Behind a truck's mast a sensor harness climbs to the roof. It needs a cover that also carries a lamp, an antenna and a voice alarm.

Datum: the mast's rear tie plate, on the centre line, level with the console's top. Depths run backward.

- Support: a painted steel U, 136 mm wide outside and 80 deep, with M5 threads in both sides at depth 72, height 303, and depth 20, height 63.
- The roof plate's underside is 408 mm up; its rear edge is at depth 142.
- Lamp and antenna go on the back, at heights 146 and 59. Each has two M4 threads 44 mm apart and a lead in the middle. A camera's lead leaves at height 394. The camera's hood is held to the roof plate's rear edge by two screws from behind, and hangs down to height 368 behind the cover.
- The alarm, 37 mm in diameter, sticks inside one side at depth 100, height 293, and must be heard.
- Removable from the rear. Indoor use, 200 a year.

To come off backward over the support, the cover is a U that is open to the front. Two bends in 2 mm DC01 make it, with no tool of its own. Its back lines up with the roof plate's edge. Outside it is 142 mm wide and inside 138, 2 mm wider than the support. At 136 mm inside, four coats of paint of about 0.08 mm would make it 0.3 mm too tight, and its sides would scrape. At 138 mm the paint leaves 1.7 mm of play, and the screws draw the sides in.

It is 406 mm high and leaves 1 mm to the console and to the roof plate, so it scrapes no paint there. The camera's hood overlaps its back by 39 mm and has to be unscrewed first; then the cover slides out. Four M5 screws hold it from the sides. Their holes are 6.6 mm, because the welded support will not be exact.

All other holes are cut in the flat sheet: 4.5 mm ones for lamp and antenna, and three of 14 mm for rubber bushes that protect the leads from the edge. In front of the alarm, 17 holes of 4 mm let the sound out.

The sheet is powder-coated after bending.

The model, in OpenSCAD:

```openscad
// Tower cover.
//
// x runs forward, y across and z up. The origin lies on the floor, 180 mm in front of the brief's datum and 1577 mm below it.

$fn = 96;
eps = 0.1;

FORE = [0, 90, 0];  // turns z to +x
FAR = [-90, 0, 0];  // turns z to +y
CLEAR_4 = 4.5;  // clearance holes, ISO 273 medium
CLEAR_6 = 6.6;
BODY_FRONT = -160;
COVER_T = 2;
CONSOLE_TOP = 1577;
MAST_TOP = 2000;
TIE_T = 15;
TIE_Z = MAST_TOP - TIE_T;
ANCHOR_TIE_SIZE = [20, 790, 80];
ANCHOR_TIE_REAR = BODY_FRONT - ANCHOR_TIE_SIZE[0];
TOWER_REAR = -322;
TOWER_HALF = 71;  // to the outside; the inside is 1 mm a side wider than the support, for paint and play
TOWER_SCREWS = [[-252, 1880], [-200, 1640]];
ALARM_AT = [-280, 1870];
LAMP_Z = 1723;
ANTENNA_Z = 1636;
LAMP_SCREWS = 44;

BUSH_HOLE_D = 14;
TOWER_LEADS = [LAMP_Z, ANTENNA_Z, TIE_Z - 14];  // lamp, antenna, camera

front = ANCHOR_TIE_REAR - 9;
low = CONSOLE_TOP + 1;

function polar(r, angle) = [r * cos(angle), r * sin(angle)];

function ring_of(pcd, count, start = 0) =
    [for (k = [0 : count - 1]) polar(pcd / 2, start + 360 * k / count)];

function about(centre, size) = [centre - size / 2, centre + size / 2];

sound_holes = concat([[0, 0]], ring_of(16, 6), ring_of(30, 10));

// Round holes that run from these points along one way, open at both ends.
module bores(d, starts, way, depth) {
    for (p = starts)
        translate(p)
            rotate(way)
                translate([0, 0, -eps])
                    cylinder(d = d, h = depth + 2 * eps);
}

// A rectangle from rear to fore, with its two rear corners rounded.
module rear_rounded(rear, fore, half, radius) {
    hull() {
        for (side = [-1, 1])
            translate([rear + radius, side * (half - radius)])
                circle(r = radius);
        translate([fore - 1, -half])
            square([1, 2 * half]);
    }
}

// The section of the bent sheet, open at the front; the radius inside the bends is COVER_T.
module section() {
    difference() {
        rear_rounded(TOWER_REAR, front, TOWER_HALF, 2 * COVER_T);
        rear_rounded(TOWER_REAR + COVER_T, front + eps, TOWER_HALF - COVER_T, COVER_T);
    }
}

module cover() {
    difference() {
        translate([0, 0, low])
            linear_extrude(height = TIE_Z - 1 - low)
                section();

        bores(CLEAR_6, [for (p = TOWER_SCREWS) [p[0], -TOWER_HALF, p[1]]], FAR, 2 * TOWER_HALF);
        bores(4, [for (p = sound_holes) [ALARM_AT[0] + p[0], -TOWER_HALF, ALARM_AT[1] + p[1]]], FAR, COVER_T);
        bores(CLEAR_4, [for (y = about(0, LAMP_SCREWS), z = [LAMP_Z, ANTENNA_Z]) [TOWER_REAR, y, z]], FORE, COVER_T);
        bores(BUSH_HOLE_D, [for (z = TOWER_LEADS) [TOWER_REAR, 0, z]], FORE, COVER_T);
    }
}

cover();
```
